- Carries the two rear castors of an indoor delivery robot above its base plate, and holds the foot of the rear cover.
- Datum: centre of the base plate's top face; y to the rear, z up.
- Castors: 60 mm square top plates at z = 56.6, centred on x = ±150, y = 228, with M6 holes on a 46 mm square. Each swings in a 118 mm round well in the base plate.
- Base plate: M5 holes at x = ±80, y = 279, and at x = 0 and ±120, y = 144; the latter three are slotted 2 mm each way along y.
- Rear cover: inner face at y = 298.8, corner radius 59; two M3 screws at x = ±75, z = 30.6.
- Room: a battery channel passes at z = 71.9; uprights stand at x = ±190.
- Load: 600 N upwards on one castor, up to 22 mm off its swivel.
- 200 a year.

The castors need a flat seat 56.6 mm above the plate, with nothing standing in their wells. A folded hat does this from one sheet, where a welded frame would need a jig and straightening.

The inner leg stands at y = 163 and turns its foot away from the wells. The outer leg lies against the cover, takes its M3 threads, and turns its foot inwards. It is only 220 mm wide, because a wider foot would reach over the wells. The castors therefore hang beyond its ends and bend the top as a plate, so I take S355 at 3.42 mm rather than mild steel; the 600 N is to be proved on a sample.

The top is 372 mm wide, 6 mm past each castor plate. Its holes take press-in M6 nuts, and the feet take M5 ones, so castors and bridge are screwed on from below. S355 is mostly harder than the HRB 80 that common steel press-in nuts allow, so these must be the hardened kind made for stainless sheet. Four bends add up their errors, which the plate's slots absorb. Zinc plating protects the cut edges.

The part in CadQuery (millimetres):

```python
"""Castor bridge. Its z = 0 is the floor, 29.42 below the base plate's top face."""

import cadquery as cq

SIDES = (1, -1)
CORNERS = [(sx, sy) for sx in SIDES for sy in SIDES]
CLINCH = {4: (5.4, 7.9, 2), 5: (6.4, 8.7, 2), 6: (8.7, 11, 4)}  # self-clinching nuts: shank, body, height
BASE_D = 600
COVER_T = 1.21
APRON_SCREW_X, APRON_SCREW_Z = 75, 60
INNER_Y = BASE_D / 2 - COVER_T
PLATE_Z = 26
PLATE_T = 3.42
PLATE_TOP = PLATE_Z + PLATE_T
CASTOR_X = 150
CASTOR_Y = 228
CASTOR_H = 86
CASTOR_PITCH = 46
BRIDGE_R, BRIDGE_HALF, BRIDGE_NOSE_HALF, BRIDGE_LEG_Y, BRIDGE_EDGE_Y, BRIDGE_FOOT = 4.5, 186, 110, 163, 266, 27
BRIDGE_TOP, BRIDGE_NOTCH_R = CASTOR_H + PLATE_T, 20
BRIDGE_SCREWS, BRIDGE_NOSE_SCREWS = [(x, 144) for x in (-120, 0, 120)], [(x, 279) for x in (-80, 80)]
UNIT_Y = 217


def grid(pitch, x=0, y=0):
    return [(x + sx * pitch[0] / 2, y + sy * pitch[1] / 2) for sx, sy in CORNERS]


def rounded_rects(places, width, height, r):
    return cq.Sketch().push(places).rect(width, height).reset().vertices().fillet(r).reset()


REAR_CASTORS = [(s * CASTOR_X, CASTOR_Y) for s in SIDES]
BRIDGE_FEET = BRIDGE_SCREWS + BRIDGE_NOSE_SCREWS


def hat(half_width, windows, feet):
    """A folded hat at the +y end of the bottom plate; its outer leg takes the end cover's two screws. windows: the x of those in its inner leg."""
    foot_top = PLATE_TOP + PLATE_T
    leg_out, leg_in = BRIDGE_LEG_Y - PLATE_T, INNER_Y - PLATE_T
    # the inside and outside corners of the four bends
    inside = [(leg_out, foot_top), (BRIDGE_LEG_Y, CASTOR_H), (leg_in, CASTOR_H), (leg_in, foot_top)]
    outside = [(BRIDGE_LEG_Y, PLATE_TOP), (leg_out, BRIDGE_TOP), (INNER_Y, BRIDGE_TOP), (INNER_Y, PLATE_TOP)]
    outline = [
        (BRIDGE_LEG_Y - BRIDGE_FOOT, PLATE_TOP),
        outside[0],
        inside[1],
        inside[2],
        inside[3],
        (INNER_Y - BRIDGE_FOOT, foot_top),
        (INNER_Y - BRIDGE_FOOT, PLATE_TOP),
        outside[3],
        outside[2],
        outside[1],
        inside[0],
        (BRIDGE_LEG_Y - BRIDGE_FOOT, foot_top),
    ]
    sheet = cq.Workplane("YZ").polyline(outline).close().extrude(half_width, both=True)
    for corners, r in ((inside, BRIDGE_R), (outside, BRIDGE_R + PLATE_T)):
        for y, z in corners:
            sheet = sheet.edges("|X").edges(cq.selectors.NearestToPointSelector((0, y, z))).fillet(r)

    slots = (
        cq.Workplane("XZ", origin=(0, BRIDGE_LEG_Y, 0))
        .pushPoints([(x, (PLATE_TOP + BRIDGE_TOP) / 2) for x in windows])
        .slot2D(60, 24)
        .extrude(PLATE_T)
    )
    opening = (
        cq.Workplane("XY", origin=(0, 0, CASTOR_H))
        .placeSketch(rounded_rects([(0, UNIT_Y + 8)], 140, 80, 15))
        .extrude(PLATE_T)
    )
    foot_holes = (
        cq.Workplane("XY", origin=(0, 0, PLATE_TOP))
        .pushPoints(feet)
        .circle(CLINCH[5][0] / 2)
        .extrude(PLATE_T)
    )
    apron_holes = (
        cq.Workplane("XZ", origin=(0, INNER_Y, 0))
        .pushPoints([(s * APRON_SCREW_X, APRON_SCREW_Z) for s in SIDES])
        .circle(3 / 2)
        .extrude(PLATE_T)
    )
    return sheet.cut(slots).cut(opening).cut(foot_holes).cut(apron_holes)


def make_castor_bridge():
    """Carries the two rear castors above their wells."""
    notches = (
        cq.Workplane("XY")
        .placeSketch(rounded_rects(
            [(s * (BRIDGE_NOSE_HALF + 60), BRIDGE_EDGE_Y + 30) for s in SIDES], 120, 60, BRIDGE_NOTCH_R))
        .extrude(BRIDGE_TOP)
    )
    foot_notches = (
        cq.Workplane("XY")
        .placeSketch(rounded_rects(
            [(s * (BRIDGE_NOSE_HALF + 6), BRIDGE_EDGE_Y + 1) for s in SIDES],
            2 * BRIDGE_NOTCH_R, 2 * BRIDGE_NOTCH_R, 5))
        .extrude(PLATE_TOP + PLATE_T)
    )
    castor_holes = (
        cq.Workplane("XY", origin=(0, 0, CASTOR_H))
        .pushPoints([p for at in REAR_CASTORS for p in grid((CASTOR_PITCH, CASTOR_PITCH), *at)])
        .circle(CLINCH[6][0] / 2)
        .extrude(PLATE_T)
    )
    bridge = hat(BRIDGE_HALF, (-120, -40, 40, 120), BRIDGE_FEET)
    return bridge.cut(notches).cut(foot_notches).cut(castor_holes)


result = make_castor_bridge()
```
